In a stapler's magazine a long, thin compression spring drives a pusher, which feeds the staples forward. This part guides the spring, stops the pusher at the front, and holds the three together when they are drawn out for loading.

Measure from the front face of the carrier at the rear. The carrier has an M3 thread, 4 mm deep, behind that face. The pusher's rear wall is 0.6 mm thick with a 3.4 mm hole; at its front stop the wall's rear face is 137 mm ahead of the datum. The pusher slides back from there by 92 mm. The spring is 4.5 mm inside and pushes with 10 N at most.

Everything runs inside a channel 9.4 mm wide, with the staples' crowns 5.5 mm above the axis. One per machine, 200 a year.

A straight headed rod does all three jobs. I take 3 mm cold-heading steel wire, C10C: the head can be upset from the wire itself, with no second piece to come loose. Zinc plating protects it.

The rod passes the pusher's 3.4 mm hole with 0.2 mm all round, and leaves 0.75 mm inside the spring, enough to keep it from buckling without rubbing hard.

From its rear end to the head's underside it measures 4 + 137 + 0.6 = 141.6 mm, so the pusher stops where it should. The head is 4.5 mm across and 1.2 mm thick. It overlaps the hole by 0.55 mm all round and stays well inside the channel and below the crowns.

The rear 6 mm is threaded M3: 4 mm fills the carrier's thread and 2 mm is spare. No shoulder ends its way in, so the rod is screwed in until the head's underside stands 137.6 mm ahead of the carrier's front face, and thread lock keeps it there. At 10 N the rod is hardly stressed.

CAD program (CadQuery, mm):

```python
"""Feed rod, forward along Z from its rear end, which lies 4 mm behind the carrier's front face.

PUSHER_REAR and FEED_SEAT (the carrier's front face) are measured from the magazine's front end.
"""

import cadquery as cq

PUSHER_T = 0.6
PUSHER_REAR = -18
FEED_SEAT = -155
INSERT_L = 4
FEED_ROD_D = 3
FEED_ROD_L = PUSHER_REAR + PUSHER_T - FEED_SEAT + INSERT_L
FEED_HEAD = (4.5, 1.2)

result = (
    cq.Workplane("XY")
    .circle(FEED_ROD_D / 2)
    .extrude(FEED_ROD_L)
    .faces(">Z")
    .workplane()
    .circle(FEED_HEAD[0] / 2)
    .extrude(FEED_HEAD[1])
)
```
